Twelve air-displacement channels of a hand pipette hang from one plate, which fixes their pitch and ties them to the frame above. Heights are from the plate's underside.

- Twelve channel cones at 9 mm pitch, 99 mm overall, enter from below with M8 × 0.75 threads 6 mm long.
- Above each cone lies a seal washer, 7.1 mm across and 2.5 mm thick, which the cone must clamp between 6 and 8.5 mm.
- A 4 mm piston passes through each channel from above.
- Four frame posts stand on top at x ±27, y ±5.1 mm, with M3 studs 5 mm long.
- A sleeve slides round the plate: inside 111.6 × 17.6 mm with full-round ends.
- Moving parts come down to 11.2 mm, and lugs at the ends reach up to 0.3 mm below the underside.
- 50 N may push up on an end cone.
- Steam at 121 °C. 3,000 a year.

The plate has to hold twelve threads in line and clamp twelve seals at one height, so I mill it from 6061-T6 flat bar with all the holes in one set-up, then anodise it.

It is 110 × 16 × 10 mm with round ends, which leaves 0.8 mm to the sleeve all round. Each channel is a stepped hole: M8 × 0.75 for 7.3 mm, the tapping bore on to 8.5 mm, then 4.5 mm through for the piston. The step at 8.5 mm is the face that the washer is clamped against, and 1.5 mm of plate remains above it.

The threads leave 1 mm between neighbours and 1.5 mm at the ends. The M3 post holes go right through, 1.3 mm from the nearest channel thread.

With 50 N on an end cone, the plate bends over the posts with about 1,100 N mm. Even through the holes that is under 10 MPa, so thickness is set by the threads and washers and not by strength.

The model, in build123d:

```python
"""Carrier."""

from build123d import *

CHANNELS, PITCH = 12, 9  # mates: pitch 9 of tip racks and 96-well plates
ROW = [PITCH * (i - (CHANNELS - 1) / 2) for i in range(CHANNELS)]
CONE_L = 39
FINE_D, FINE_PITCH = 8, 0.75  # thread of the cones
HOLDER_H = 2.5
FLAT_W, CARRIER_Z, CARRIER_H, CARRIER_TAP, PASS_D = 16, 33, 10, 7.3, 4.5
POST_X = 27
POST_Y = 5.1
STUD_D = 3
POSTS = [(sx * POST_X, sy * POST_Y) for sx in (-1, 1) for sy in (-1, 1)]
SLEEVE_L = 114
SLEEVE_W = 20
END_X = (SLEEVE_L - SLEEVE_W) / 2
ON = (Align.CENTER, Align.CENTER, Align.MIN)

with BuildPart() as carrier:
    with BuildSketch():
        SlotCenterToCenter(2 * END_X, FLAT_W)
    extrude(amount=CARRIER_H)
    with Locations(*[(x, 0) for x in ROW]):
        Cylinder(FINE_D / 2, CARRIER_TAP, align=ON, mode=Mode.SUBTRACT)
        Cylinder((FINE_D - FINE_PITCH) / 2, CONE_L + HOLDER_H - CARRIER_Z, align=ON, mode=Mode.SUBTRACT)
        Hole(PASS_D / 2)
    with Locations(*POSTS):
        Hole(STUD_D / 2)

result = carrier.part
```
